The battery of an underwater drone is changed on deck as a sealed unit. This part is the shell of that unit. The datum is one end face.

- End caps: one at each end, their flanges 304 mm apart. Each plugs in with a spigot 18 mm long that seals in a 148 mm bore with two 3 mm O-rings, and is held by six M3 screws at 77.2 mm radius.
- Outside: 160 mm across, to slide through guides and over saddles.
- Inside: two cradles for the battery, each a ring 147.4 mm across that bears on the bore from 18 mm behind its end.
- 1.0 MPa outside, air at normal pressure inside.
- Salt water, and wear from every exchange.
- It is carried by hand, so mass counts.
- Ten a year.

The interfaces give a 6 mm wall at the ends, just enough for M3 threads between bore and outside. Between them that much metal isn't needed, so I bore the middle 3 mm deeper, which saves about 0.75 kg.

The thin part has to resist buckling more than crushing. The hoop stress is only 80 / 3 = 27 MPa. For buckling, 0.92 E (t / R)^2.5 / (L / R), with a 3 mm wall, 78.5 mm radius and 204 mm between the thick ends, gives about 7 MPa against 1.0 MPa.

The thick lands are 50 mm long. They hold the seals, the threads and the first part of each cradle's ring. Ramps of 10 mm lead from them into the relief, so a cradle doesn't catch on a step. Both ends of the bore have a shallow taper for the O-rings. The tube is turned from 6061-T6 from both ends, tapped in a jig and anodised against salt and sliding.

CAD program (build123d, mm):

```python
"""Hull tube."""

from build123d import *

PITCH = {3: 0.5, 4: 0.7, 5: 0.8, 6: 1, 10: 1.5, 16: 1.5, 20: 1.5, 32: 1.5}
TAP_RUNOUT = 3  # tap drill beyond the thread
LEAD_IN, LEAD_IN_R, EDGE = 2, 0.7, 0.5  # 20 degree lead-in for O-rings; broken edges
HULL_D, HULL_BORE, HULL_X0, HULL_X1 = 160, 148, -540, -236
HULL_SCREWS = 6
HULL_SCREW_R = 77.2
HULL_THREAD = 10
HULL_LAND, HULL_RELIEF, HULL_RAMP = 50, 3, 10
UNDER = (Align.CENTER, Align.CENTER, Align.MAX)


def bore(d, depth):
    Cylinder(d / 2, depth, align=UNDER, mode=Mode.SUBTRACT)


def tapped(d, depth, runout=TAP_RUNOUT):
    bore(d, depth)
    bore(d - PITCH[d], depth + runout)


def outline(points, radius=0, plane=Plane.XY):
    area = sum(a[0] * b[1] - b[0] * a[1] for a, b in zip(points, [*points[1:], points[0]]))
    with BuildSketch(plane) as sketch:
        Polygon(*(points if area > 0 else points[::-1]), align=None)
        if radius:
            fillet(sketch.vertices(), radius)
    return sketch.sketch


def half_section(points):
    return outline(points, plane=Plane.XZ)


def relief_section(d, z0, z1, depth, ramp):
    return [(d / 2, z1), (d / 2 + depth, z1 - ramp), (d / 2 + depth, z0 + ramp), (d / 2, z0)]


def seal_bore_section(d, z0, z1, relief=None):
    r = d / 2
    return [(r + LEAD_IN_R, z1), (r, z1 - LEAD_IN), *(relief_section(d, *relief) if relief else []), (r, z0 + LEAD_IN), (r + LEAD_IN_R, z0)]


r, length = HULL_D / 2, HULL_X1 - HULL_X0
inside = seal_bore_section(HULL_BORE, 0, length, (HULL_LAND, length - HULL_LAND, HULL_RELIEF, HULL_RAMP))
with BuildPart() as tube:
    revolve(half_section([(r - EDGE, 0), (r, EDGE), (r, length - EDGE), (r - EDGE, length), *inside]), Axis.Z)
    with Locations(Pos(0, 0, length), Rot(180, 0, 0)), PolarLocations(HULL_SCREW_R, HULL_SCREWS):
        tapped(3, HULL_THREAD)

result = tube.part
```
